- Carries one drive wheel's shaft and its gearmotor. Two per robot, left and right, 300 a year.
- Datum: the wheel axis and the housing's outer face; depths run inward.
- Shaft: two 6001 bearings (28 mm outside, 8 wide) with a 10 mm collar between. The wheel's middle is 22 mm outside the face and carries 90 N.
- Bearing cap: four M4 on a 41 mm circle.
- Gearmotor: flange at depth 70, pilot 38.1 x 2, M5 on a 47.14 mm square, 3.9 N m peak.
- Coupling: 25 mm across, at depth 31 to 61, clamped by side screws.
- Carrier arm: flat, 30 mm ahead of the axis; M6 at depths 27 and 49, 5 mm dowels at depth 38, all 20 mm above and below the axis.
- Spring: 16 mm outside, 40 N down, at depth 31.
- A plate lies 36 mm above the axis; the housing rises 5 mm. It swings with the arm, on a pivot 125 mm ahead of the axis, and stops the arm against the plate.
- Paper dust.

One block lines up bearings, coupling and motor, so the reducer carries torque but not the robot's weight. It is milled from 6061 bar, 60 x 59 x 70 mm.

The bearing seat is 26.2 mm deep for a 26 mm stack, so the cap cannot pinch the bearings. A 24 mm bore behind it leaves a shoulder for the inner bearing. The cavity is 37 mm wide, 6 mm clear of the coupling all round, and ends in a 38.12 mm register for the motor's pilot.

A 22 x 30 mm window in the face toward the arm reaches the coupling's clamp screws before the housing is bolted on. That face also has the four M6 threads, 13 mm deep, and both dowel holes.

One housing serves either side. Turned over, its other flank faces up, so both flanks have a 17 mm spring seat, 3 mm deep. The top is 6 mm below the plate. Its rear edge is 125 + 29 = 154 mm behind the arm's pivot and meets the plate first, when the axis has risen 6 x 125 / 154 = 4.9 mm. That is the 5 mm rise in round figures, with nothing to spare: the housing is the arm's upper stop.

The model, in FreeCAD:

```python
"""Drive housing.

The origin is on the wheel axis at the outer face. Z runs outward, so depths are negative.
Y points ahead, to the arm, and "up", "down" and "top" in the names below are along Y; on the robot X is vertical.
HOUSING_Y and SPRING_Y are measured from the robot's middle.
"""

import FreeCAD as App
import Part
from FreeCAD import Vector
from math import cos, radians, sin

sind = lambda a: sin(radians(a))
cosd = lambda a: cos(radians(a))
X, Y, Z = Vector(1, 0, 0), Vector(0, 1, 0), Vector(0, 0, 1)
BOTH = (-1, 1)
LEAD_IN = 0.5
END_PLAY = 0.2
PITCH = {3: 0.5, 4: 0.7, 5: 0.8, 6: 1.0, 8: 1.25}
CORE = {3: 2.5, 4: 3.3, 5: 4.2, 6: 5.0, 8: 6.8}
SLIP_FIT = 0.02
COLLAR_L = 10
BEARING_D, BEARING_W, SHOULDER_D, SHOULDER_L = 28, 8, 24, 4  # 6001, seat H7
FLANGE_HOLES = 47.14
PILOT_D = 38.1
HOUSING_Y, HOUSING_L, HOUSING_W, HOUSING_UP, HOUSING_DOWN = 196, 70, 60, 30, 29
HOUSING_SCREWS = [(way * 20, -along) for way in BOTH for along in (27, 49)]
HOUSING_DOWELS = [(way * 20, -38) for way in BOTH]
DOWEL_D = 5
DOWEL_IN = 8
WINDOW_W, WINDOW_L, WINDOW_R, WINDOW_AT = 22, 30, 7, -47  # the coupling's clamp screws are reached here
CAP_CIRCLE = 41
CAP_TAP, FLANGE_TAP, HOUSING_TAP, CAVITY_D, REGISTER_L = 9, 11, 13, 37, 4
SEAT_L = 2 * BEARING_W + COLLAR_L
SEAT_DEPTH = SEAT_L + END_PLAY  # the cap cannot pinch the bearings
FLANGE_SPOTS = [(a * FLANGE_HOLES / 2, b * FLANGE_HOLES / 2) for a in BOTH for b in BOTH]
CAP_SPOTS = [(CAP_CIRCLE / 2 * cosd(a), CAP_CIRCLE / 2 * sind(a)) for a in range(45, 360, 90)]
SPRING_Y = 165
SPRING_SEAT = 17
SPRING_SINK = 3


def turned(*profile):
    """Half a section, as (radius, z), revolved about Z."""
    points = [Vector(r, 0, z) for r, z in profile]
    face = Part.Face(Part.makePolygon(points + points[:1]))
    return face.revolve(Vector(0, 0, 0), Z, 360)


def tapped(size, depth, point, z_dir=Z):
    """A blind thread from point down, against z_dir, with the core hole beyond it."""
    deep = depth + 2 * PITCH[size]
    thread = turned((0, 0), (size / 2, 0), (size / 2, -depth), (CORE[size] / 2, -depth), (CORE[size] / 2, -deep), (0, -deep - 0.182 * CORE[size]))
    thread.Placement = App.Placement(point, App.Rotation(Z, z_dir))
    return thread


seat, shoulder, pilot, c = BEARING_D / 2, SHOULDER_D / 2, (PILOT_D + SLIP_FIT) / 2, LEAD_IN
housing = Part.makeBox(HOUSING_W, HOUSING_UP + HOUSING_DOWN, HOUSING_L, Vector(-HOUSING_W / 2, -HOUSING_DOWN, -HOUSING_L))
bore = turned((0, 0), (seat + c, 0), (seat, -c), (seat, -SEAT_DEPTH), (shoulder, -SEAT_DEPTH), (shoulder, -SEAT_L - SHOULDER_L), (CAVITY_D / 2, -SEAT_L - SHOULDER_L),
              (CAVITY_D / 2, REGISTER_L - HOUSING_L), (pilot, REGISTER_L - HOUSING_L), (pilot, c - HOUSING_L), (pilot + c, -HOUSING_L), (0, -HOUSING_L))
housing = housing.cut(bore)

cuts = [tapped(4, CAP_TAP, Vector(x, y, 0)) for x, y in CAP_SPOTS]
cuts += [tapped(5, FLANGE_TAP, Vector(x, y, -HOUSING_L), -Z) for x, y in FLANGE_SPOTS]
cuts += [tapped(6, HOUSING_TAP, Vector(x, HOUSING_UP, z), Y) for x, z in HOUSING_SCREWS]
cuts += [Part.makeCylinder(DOWEL_D / 2, DOWEL_IN + 1, Vector(x, HOUSING_UP, z), -Y) for x, z in HOUSING_DOWELS]

window = Part.makeBox(WINDOW_W, HOUSING_UP, WINDOW_L, Vector(-WINDOW_W / 2, 0, WINDOW_AT - WINDOW_L / 2))
cuts.append(window.makeFillet(WINDOW_R, [e for e in window.Edges if e.BoundBox.YLength > HOUSING_UP / 2]))

for way in BOTH:
    # a spring seat on each side, so that it serves either wheel
    cuts.append(Part.makeCylinder(SPRING_SEAT / 2, SPRING_SINK, Vector(way * HOUSING_W / 2, 0, SPRING_Y - HOUSING_Y), X * -way))

for tool in cuts:
    housing = housing.cut(tool)

result = housing
Part.show(result)
```
